- Middle body block of a nitrogen flow controller. It holds the bypass plug and carries the sensor.
- Datum: bore axis at the inlet end; y with the flow, z up.
- Plug: 43.9 long, body 9.05, end feet 9.98 across. Needs a 0.475 gap round its body.
- Ends at y = 0 and 44: nickel ring 11 x 15, neighbour's sealing edge 13.3 across; pinched land 0.3 wide.
- y = 0: M3 on 19.4 square; 2.5 dowels at x ±10.6, z 5.8; screen 11.9 x 0.5.
- y = 44: M3 on 31.6 x 16; dowels at x ±15.8.
- Top, z = 12.7: sensor ports at y 8 and 36, rings 2.5 x 6.5, neighbour's edges 4.8; M3 at x ±5.75 beside them; dowels at y 15 and 29; rail M3 at x 11.9, y 15.6 and 31.6. Cover 38.1 wide.
- Panel, z = -12.7: M4 at x -9, y 10.
- 34.5 bar; 3,000 a year.

The gas and the sealing edges settle the material: 316L, milled from cold-drawn bar that is harder than the nickel rings. The block is 38.1 x 44 x 25.4, flush with the cover.

The 10 bore runs right through, so it can be reamed in one pass. It leaves the plug's feet 0.02 of play and its body the 0.475 gap. At each end a pocket 12.7 across and 0.3 deep opens into the bore. Its edge lies 0.3 inside the neighbour's 13.3 edge, which makes the land. At the inlet a seat 12 across and 0.62 deep takes the screen.

Two 1.5 holes drop from the top into the bore as sensor taps. Round each, a groove with its outer edge at 4.2 pinches the small ring against the neighbour's 4.8 edge.

The sensor's M3 holes are threaded only 5 deep. Their drillings leave 2.7 of steel to the bore. In a tube with that wall all round, 34.5 bar gives a hoop stress of about 8.5 MPa at the bore.

The part in FreeCAD (millimetres):

```python
"""Meter block."""

import math

import FreeCAD as App
import Part
from FreeCAD import Vector

WIDTH = 38.1
HEIGHT = 25.4
AXIS = HEIGHT / 2
METER = 44  # length of the meter block
FOOT_X = 9
FOOT_Y = 10
FOOT_DEPTH = 6
PITCH = {2: 0.4, 3: 0.5, 4: 0.7}
TAP_DEPTH = 5
FLANGE_PITCH = 19.4
TIE_X, TIE_Z, TIE_DEPTH = 31.6, 16, 9  # screws of the valve block
DOWEL_PILOT = 2.35
TIGHT = (2.48, 3.5)
FLANGE_DOWEL_PITCH = 21.2
FLANGE_DOWEL_Z = 5.8
BASE_DOWEL_PITCH = 14
BLOCK_RING = (11, 15)
PORT_RING = (2.5, 6.5)
SEAL_GAP = 0.64
GROOVE_W = 1
GROOVE_H = 0.3
LAND = 0.3
MOUTH_D = sum(BLOCK_RING) / 2 - LAND  # the meter block's end grooves lie open to its bore
MOAT = SEAL_GAP + GROOVE_H  # depth of a groove in a neighbour's recess; none is cut here
BYPASS_D = 10
SCREEN_SEAT = (12, 0.62)
SENSOR_Y, SPAN, TAP_D = 22, 28, 1.5
BASE_PITCH = 11.5
DSUB_X = 8.1
DSUB_Y = 23.6
BOARD_T = 1.6
RAIL_T = 6
RAIL_PITCH = 16
RAIL_X = DSUB_X + BOARD_T / 2 + RAIL_T / 2


def pocket(d, depth):
    return Part.makeCylinder(d / 2, depth, Vector(0, 0, -depth))


def drilled(d, depth):
    """A blind hole down from z = 0, with the drill's point."""
    point = d / 2 * math.tan(math.radians(20))
    tip = Part.makeCone(0, d / 2, point, Vector(0, 0, -depth - point))
    return pocket(d, depth).fuse(tip)


def tapped(d, depth):
    drill = drilled(d - PITCH[d], depth + 3 * PITCH[d])
    return drill.fuse(pocket(d, depth)).removeSplitter()


def reamed(d, depth):
    return drilled(DOWEL_PILOT, depth + 0.5).fuse(pocket(d, depth)).removeSplitter()


def groove_d(seal, side):
    """The groove in a recess (side 1) lies outside the land, the one in the flat face opposite (side -1) inside it."""
    return sum(seal) / 2 + side * (GROOVE_W + LAND)


def groove(seal, side):
    d = groove_d(seal, side)
    depth = MOAT if side > 0 else GROOVE_H
    return pocket(d + GROOVE_W, depth).cut(pocket(d - GROOVE_W, depth))


def grid(dx, dy, x=0, y=0):
    """The corners of a rectangle about (x, y); two points if one side is 0."""
    return list(dict.fromkeys((x + i * dx / 2, y + j * dy / 2) for i, j in ((-1, -1), (1, -1), (1, 1), (-1, 1))))


def sink(block, feature, face, places=((0, 0),)):
    """Cuts a feature into a face of the block."""
    tools = []
    for x, y in places:
        place = face * App.Placement(Vector(x, y, 0), App.Rotation())
        tools.append(feature.transformed(place.toMatrix()))
    return block.cut(tools)


# The z axis of each face points out of the block
TOP_FACE = App.Placement(Vector(0, 0, AXIS), App.Rotation())
UNDERSIDE = App.Placement(Vector(0, 0, -AXIS), App.Rotation(Vector(0, 1, 0), 180))
SENSOR_SCREWS = grid(BASE_PITCH, SPAN, 0, SENSOR_Y)
RAIL_SCREWS = grid(0, RAIL_PITCH, RAIL_X, DSUB_Y)
FLANGE_DOWELS, BLOCK_DOWELS = grid(FLANGE_DOWEL_PITCH, 0, 0, FLANGE_DOWEL_Z), grid(TIE_X, 0)
SENSOR_DOWELS = grid(0, BASE_DOWEL_PITCH, 0, SENSOR_Y)

front = App.Placement(Vector(0, 0, 0), App.Rotation(Vector(1, 0, 0), 90))
rear = App.Placement(Vector(0, METER, 0), App.Rotation(Vector(1, 0, 0), -90))

p = Part.makeBox(WIDTH, METER, HEIGHT, Vector(-WIDTH / 2, 0, -HEIGHT / 2))
p = sink(p, pocket(BYPASS_D, METER), front)
for face, dowels in ((front, FLANGE_DOWELS), (rear, BLOCK_DOWELS)):
    p = sink(p, pocket(MOUTH_D, GROOVE_H), face)
    p = sink(p, reamed(*TIGHT), face, dowels)
p = sink(p, pocket(*SCREEN_SEAT), front)
p = sink(p, tapped(3, TAP_DEPTH), front, grid(FLANGE_PITCH, FLANGE_PITCH))
p = sink(p, tapped(3, TIE_DEPTH), rear, grid(TIE_X, TIE_Z))
p = sink(p, drilled(TAP_D, AXIS), TOP_FACE, grid(0, SPAN, 0, SENSOR_Y))
p = sink(p, reamed(*TIGHT), TOP_FACE, SENSOR_DOWELS)
p = sink(p, groove(PORT_RING, -1), TOP_FACE, grid(0, SPAN, 0, SENSOR_Y))
p = sink(p, tapped(3, TAP_DEPTH), TOP_FACE, SENSOR_SCREWS + RAIL_SCREWS)
p = sink(p, tapped(4, FOOT_DEPTH), UNDERSIDE, [(FOOT_X, FOOT_Y)])

result = p.removeSplitter()
Part.show(result)
```
